A horn's main tuning slide has two parallel legs, 85 mm apart between centres. They must stay parallel to within a few hundredths, or the slide jams. Please design the bar that ties them together. Each leg gets a small curved plate, 0.6 mm thick, which is soft soldered to it last. The crests of the two plates face each other 67.5 mm apart, and the bar is fixed to these crests. Allow for 85 N along it, either way, when a thumb forces the slide against its stop. It is in full view among other silver-coloured fittings, and hands will grip it to pull the slide. 300 a year.

It is a slim rod under a small load, so looks and a good joint decide its shape. I turn it from nickel silver bar, 67.5 mm long, braze it to the plates before they are soldered to the legs, and silver plate it.

Both ends are balls, 4.6 mm across. A ball meets a curved plate in the same way if it stands a little askew, so each plate can be set to suit its leg before it is brazed.

Behind each ball the rod narrows to 3.7 mm, where 85 N gives only 8 MPa. The weakest place is the joint: a ball touches its plate only at a point, so the braze round that point carries the load. It must form a fillet at least 3.5 mm across. That is 9.6 mm², and 85 N gives only 9 MPa there. A hand that pulls the slide by the rod asks more: 50 N at the middle bends each joint with 50 × 67.5 / 8 = 420 N mm. On a 3.5 mm round that gives 100 MPa, which silver braze bears. Between the necks the rod swells gently to 4.7 mm, with a 5 mm bead in the middle, in the manner of a baluster.

CAD program (FreeCAD, mm):

```python
"""Cross stay."""

import math

import FreeCAD as App
import Part
from FreeCAD import Vector

SHEET = 0.6
SEAM = 0.03
LEG = 12
MAIN_SLEEVE = 16.2
MAIN_X = 73

STAY_BALL, STAY_BEAD = 2.3, 5

length = MAIN_X + LEG - 2 * (MAIN_SLEEVE / 2 + SEAM + SHEET)

neck, ball = STAY_BALL * 0.8, STAY_BALL * 1.6
half = 2.3 * (STAY_BEAD / 2 - neck)
swell = length / 2 - half - ball
bulge = max(8, swell ** 2 / 4)


def upright_arc(z0, z1, radius):
    """Arc from z0 to z1 at the neck radius, bowed away from the axis."""
    sag = radius - math.sqrt(radius ** 2 - ((z1 - z0) / 2) ** 2)
    return Part.Arc(
        Vector(neck, 0, z0),
        Vector(neck + sag, 0, (z0 + z1) / 2),
        Vector(neck, 0, z1),
    ).toShape()


bottom, top = Vector(0, 0, 0), Vector(0, 0, length)

profile = Part.Wire([
    Part.Arc(bottom, Vector(STAY_BALL, 0, STAY_BALL), Vector(neck, 0, ball)).toShape(),
    upright_arc(ball, ball + swell, bulge),
    upright_arc(ball + swell, length - ball - swell, 1.37 * half),
    upright_arc(length - ball - swell, length - ball, bulge),
    Part.Arc(Vector(neck, 0, length - ball), Vector(STAY_BALL, 0, length - STAY_BALL), top).toShape(),
    Part.LineSegment(top, bottom).toShape(),
])

result = Part.Face(profile).revolve(Vector(0, 0, 0), Vector(0, 0, 1), 360)

Part.show(result)
```
